The underside of a vacuum gripper's chamber needs a closing plate that also carries the foam pad. Chamber and pad both measure 290 x 140 mm with 30 mm corners; the chamber is open over a width of 132 mm between its walls. From the middle, the chamber has M3 threads at x = 0 and ±108, y = ±60. Round each thread an 8 mm seat stands 2 mm proud, through a 3 mm foam gasket that the plate squeezes to 2 mm. The pad, glued on below, has 21 cells of 24 mm in a 7 x 3 grid at 36 mm pitch, and 8 mm openings under the screws.

The ejector draws 108 l/min at -40 kPa, and the plate may see that whole difference. Cartons leak about 90 l/min. When one is smaller than the pad, an open cell mustn't ruin the vacuum for the rest. The gripper's weight comes off the payload. 100 plates a year.

The holes do the real work. Each cell gets a single 1.5 mm hole in its middle. An open cell then lets in about 1.77 mm² x 200 m/s x 0.7 = 15 l/min, close to the 18 l/min that the ejector has to spare. With one cell open the vacuum holds; with several it sinks.

The plate is 3 mm 5052-H32, black anodised. Its firm supports are the two rows of screw seats, 120 mm apart. A strip between them bends by 0.7 mm at 48 MPa under 40 kPa. At 2 mm it would bow 2.3 mm and work at the gasket.

The outline is cut by laser. The fine holes are drilled in a jig, as they are deeper than wide and their size sets the flow. Six countersunk holes take the M3 screws from below, with the heads just under the surface, so the pad lies flat and the screws can be reached through its openings.

The model, in build123d:

```python
"""Suction plate. Its fine holes throttle the cells that a carton leaves open."""

import math
from types import SimpleNamespace
from build123d import *

GRIP_L = 290
GRIP_W = 140
GRIP_R = 30
SUCTION_T = 3
SUCTION_GRID = (7, 3)
SUCTION_PITCH = 36
SUCTION_HOLE = 1.5
GRIP_SCREW_Y = 60
GRIP_SCREWS = [(x, y) for x in (-108, 0, 108) for y in (-GRIP_SCREW_Y, GRIP_SCREW_Y)]
PITCH = {2: 0.4, 3: 0.5, 4: 0.7, 5: 0.8, 6: 1, 8: 1.25, 10: 1.5, 12: 1.75, 16: 2, 20: 2.5}
CLEAR = {3: 3.4, 4: 4.5, 5: 5.5, 6: 6.6, 8: 9, 10: 11, 12: 13.5, 16: 17.5}
SUNK, SINK = 2.24, 0.15  # a countersunk head in diameters, and how far it lies below the face
UP = (0, 0, 1)


def outline(corners):
    """A face through corners (x, y) or (x, y, radius)."""
    edges, ends = [], []
    for before, here, after in zip([corners[-1], *corners], corners, [*corners[1:], corners[0]]):
        p, r = Vector(*here[:2]), here[2] if len(here) > 2 else 0
        if not r:
            ends.append((p, p))
            continue
        a, b = (Vector(*before[:2]) - p).normalized(), (Vector(*after[:2]) - p).normalized()
        half = math.acos(a.dot(b)) / 2
        ends.append((p + a * (r / math.tan(half)), p + b * (r / math.tan(half))))
        edges.append(Edge.make_three_point_arc(ends[-1][0], p + (a + b).normalized() * (r / math.sin(half) - r), ends[-1][1]))
    edges += [Edge.make_line(p[1], q[0]) for p, q in zip(ends, [*ends[1:], ends[0]]) if (p[1] - q[0]).length > 1e-6]
    face = Face(Wire.combine(edges)[0])
    return face if face.normal_at().Z > 0 else -face


def oblong(length, width, r=0, at=(0, 0)):
    return outline([(at[0] + a * length / 2, at[1] + b * width / 2, r) for a, b in ((-1, -1), (1, -1), (1, 1), (-1, 1))])


def half_section(steps):
    """What a round piece is revolved from: corners (diameter, z), or (diameter, z, chamfer)."""
    corners = []
    for before, here, after in zip([steps[-1], *steps], steps, [*steps[1:], steps[0]]):
        p = Vector(here[0] / 2, here[1])
        cut = [p + (Vector(q[0] / 2, q[1]) - p).normalized() * here[2] for q in (before, after)] if len(here) > 2 else [p]
        corners += [(q.X, q.Y) for q in cut if not corners or math.dist(corners[-1], (q.X, q.Y)) > 1e-6]
    return Plane.XZ * outline(corners)


def spun(steps):
    return Solid.revolve(half_section(steps), 360, Axis.Z)


def facing(at, out):
    """The place at a point whose z looks along out."""
    return Plane(at, z_dir=out).location


def drill(piece, points, along, d=0, depth=0, tap=0, pitch=0, through=False, sink=0, counterbore=None, ream=False):
    """Holes from points along a direction (one, or one each). A tapped hole is drawn at its major diameter as deep as depth."""
    pitch = pitch or PITCH.get(tap, 0)
    d = round(tap - pitch, 2) if tap else d
    deep = depth + (2.5 * pitch if tap and not through else 0)
    steps = [(0, 0), *([(sink, 0), (tap or d, (d - sink) / 2)] if sink else [(counterbore[0], 0), (counterbore[0], -counterbore[1]), (d, -counterbore[1])] if counterbore else [(tap or d, 0)])]
    steps += [(tap or d, -depth), (0, -depth)] if through else [*([(tap, -depth), (d, -depth)] if tap else []), (d, -deep), (0, -deep - 0.3 * d)]
    tool, ways = spun(steps), along if isinstance(along, list) else [along] * len(points)
    add([tool.moved(facing(p, -Vector(w))) for p, w in zip(points, ways)], mode=Mode.SUBTRACT)
    piece.holes = getattr(piece, "holes", []) + [
        SimpleNamespace(at=tuple(p), along=tuple(w), d=d, depth=depth, deep=deep, tap=tap, pitch=pitch, through=through, sink=sink, counterbore=counterbore, ream=ream)
        for p, w in zip(points, ways)]


def finished(piece):
    """The solid, with the turned section and the holes that its programs are written from."""
    part = piece.part
    part.profile, part.holes = getattr(piece, "section", None), getattr(piece, "holes", [])
    return part


with BuildPart() as plate:
    extrude(oblong(GRIP_L, GRIP_W, GRIP_R), SUCTION_T)
    drill(plate, [tuple(cell.position) for cell in GridLocations(SUCTION_PITCH, SUCTION_PITCH, *SUCTION_GRID)], UP, d=SUCTION_HOLE, depth=SUCTION_T, through=True)
    drill(plate, [(*p, 0) for p in GRIP_SCREWS], UP, d=CLEAR[3], depth=SUCTION_T, through=True, sink=SUNK * 3 + 2 * SINK)

result = finished(plate)
```
